This tray closes the underside of a 230 V bench suction pump; positions are in mm from the bench under its centre (x right, y back, z up). Cover and back meet it at z 62 on an outline 200 deep and 333 wide at y 0, with 15 mm corners and each side spreading 0.6° toward the back, their 1.4 mm skin standing outside a 3 mm high rebate, and their bosses for 4.2 x 16 tapping screws start at z 65, at x -120, 0 and 120 on y ±90 and at x ±157, y 72. Feet 20 mm high sit at (±136, ±73), where M4 screws rise into a steel pump plate at z 28, whose 76 mm hole at (-96, -28) feeds a cooling fan; the right wall takes 12 mm panel fittings at y -70 and -47, a 30 x 22 switch at y -5 and a cord grommet for a 2 mm wall at y 46, all near z 44. Lifting puts up to 470 N through the case screws, ethanol is used for wiping, and 1,500 are needed a year.

Mains parts sit inside, so I choose flame-retardant ABS, injection moulded with 3 mm walls and 2° of draft. A slide forms the openings in the right wall.

- **Joint:** a lip 1.4 mm thick and 2.8 mm high enters the rebate with 0.2 mm of play.
- **Screws:** eight hollow posts rise to z 65. The heads bear 3 mm below that, so 13 mm of each screw reaches its boss. If only half of them took the 470 N, that would be 118 N a screw.
- **Pump plate:** it lies on four bosses over the feet and on two ribs at x ±54.
- **Cooling:** a ring with a 76 mm bore joins floor and plate, so the fan draws room air and not warm air from under the plate. Eleven slots, 4 mm wide with 2.5 mm bars, open the floor below it. A second field of slots lies at (100, 0).
- **Cord:** a recess 1 mm deep leaves the 2 mm wall that the grommet needs.

CAD program (CadQuery, mm):

```python
"""Base."""

import math

import cadquery as cq

CASE_W, CASE_D, CORNER, WALL, DRAFT = 333, 200, 15, 3, 0.6
FOOT_H = 20
SEAM_Z = 62
EDGE_R = 7
BACK_Y = CASE_D / 2 - CORNER  # the corners' centres lie at y ±BACK_Y
LAP, PLAY, BASE_DRAFT = 3, 0.2, 2
POST_XS = (-120, 0, 120)
POST_Y = 90
POST_Z = SEAM_Z + LAP
SIDE_POST = (157.3, 72)  # a screw near each rear corner of the cover, so that the handle lifts between its screws
POSTS = [
    *[cq.Location((x, s * POST_Y, 0), (0, 0, 1), 90 - 90 * s) for s in (-1, 1) for x in POST_XS],
    *[cq.Location((s * SIDE_POST[0], SIDE_POST[1], 0), (0, 0, 1), -90 * s) for s in (-1, 1)],
]
FEET = [(x, y) for x in (-136, 136) for y in (-73, 73)]
FLOOR_VENT_AT = (100, 0)
VENT_PITCH = 6.5
CASE_FAN_AT = (-96, -28)
DUCT_D = 76
FUSE_AT, PEDAL_AT, ROCKER_AT, CORD_AT, FITTING_HOLE = (-70, 44), (-47, 44), (-5, 43), (46, 45), 12.6
ROCKER_HOLE = (30, 22)
PLATE, PLATE_Z = (288, 164, 8), 28
LEAN = math.tan(math.radians(DRAFT))


def turned(points):
    """A closed outline of (diameter, z), revolved about z."""
    return (
        cq.Workplane("XZ")
        .polyline([(d / 2, z) for d, z in points])
        .close()
        .revolve(360, (0, 0, 0), (0, 1, 0))
    )


def rod(d, z0, z1, end=None):
    return turned([(0, z0), (d, z0), (end or d, z1), (0, z1)])


def plan(inset):
    """The case's outline from above."""
    front, rear = (CASE_W / 2 - CORNER + s * BACK_Y * LEAN for s in (-1, 1))
    return (
        cq.Workplane("XY", origin=(0, 0, SEAM_Z))
        .polyline([(front, -BACK_Y), (rear, BACK_Y), (-rear, BACK_Y), (-front, -BACK_Y)])
        .close()
        .offset2D(CORNER - inset)
    )


def tray(inset):
    return (
        plan(inset)
        .extrude(FOOT_H + inset - SEAM_Z, taper=BASE_DRAFT)
        .faces("<Z")
        .edges()
        .fillet(EDGE_R - inset)
    )


floor = FOOT_H + WALL
body = tray(0).cut(tray(WALL))
lip = plan((WALL + PLAY) / 2).extrude(LAP - PLAY).cut(plan(WALL).extrude(LAP - PLAY))
body = body.union(lip)

column = rod(14.6, FOOT_H + 1, SEAM_Z, end=13.2)
web = cq.Workplane("XY", origin=(0, 6, FOOT_H + 1)).rect(9, 8).extrude(SEAM_Z - FOOT_H - 1, taper=1)
post_limit = tray(1)
for at in POSTS:
    for piece in (column, web):
        body = body.union(cq.Workplane(obj=piece.val().moved(at)).intersect(post_limit))

post_top = rod(13.2, SEAM_Z, POST_Z, end=13)
screw_hole = turned([(0, FOOT_H), (10.2, FOOT_H), (8.8, SEAM_Z), (4.6, SEAM_Z), (4.6, POST_Z), (0, POST_Z)])
for at in POSTS:
    body = body.union(post_top.val().moved(at)).cut(screw_hole.val().moved(at))

# bosses, ribs and vents
for x, y in FEET:
    body = body.union(rod(11, floor, PLATE_Z, end=10.6).translate((x, y, 0)))
    body = body.cut(rod(4.5, FOOT_H, PLATE_Z).translate((x, y, 0)))

ribs = (
    cq.Workplane("XY", origin=(0, 0, floor))
    .pushPoints([(-54, 0), (54, 0)])
    .rect(2, PLATE[1])
    .extrude(PLATE_Z - floor, taper=1)
)
duct = turned([(DUCT_D, floor), (DUCT_D + 4, floor), (DUCT_D + 3.7, PLATE_Z), (DUCT_D + 0.3, PLATE_Z)])
body = body.union(ribs).union(duct.translate((*CASE_FAN_AT, 0)))

for y in (k * VENT_PITCH for k in range(-5, 6)):
    vents = (
        cq.Workplane("XY", origin=(0, 0, FOOT_H))
        .pushPoints([(vx, vy + y) for vx, vy in (CASE_FAN_AT, FLOOR_VENT_AT)])
        .slot2D(round(math.sqrt(DUCT_D ** 2 - 4 * y ** 2)) - 8, 4)
        .extrude(WALL)
    )
    body = body.cut(vents)

# the cord's recess follows the lean and the draft of the side
recess = (
    cq.Workplane("YZ", origin=(0.5, CORD_AT[0], ROCKER_AT[1]))
    .placeSketch(cq.Sketch().rect(28, 27).vertices().fillet(6))
    .extrude(-1.5, taper=20)
    .rotate((0, 0, SEAM_Z), (0, 1, SEAM_Z), BASE_DRAFT)
    .rotate((0, 0, 0), (0, 0, 1), -DRAFT)
    .translate((CASE_W / 2, 0, 0))
)
side = cq.Workplane("YZ", origin=(CASE_W / 2 - 2 * WALL, 0, 0))
rocker = side.center(*ROCKER_AT).rect(*ROCKER_HOLE).extrude(3 * WALL).edges("|X").fillet(1)
fittings = side.pushPoints([FUSE_AT, PEDAL_AT, CORD_AT]).circle(FITTING_HOLE / 2).extrude(3 * WALL)

result = body.cut(recess).cut(rocker).cut(fittings)
```
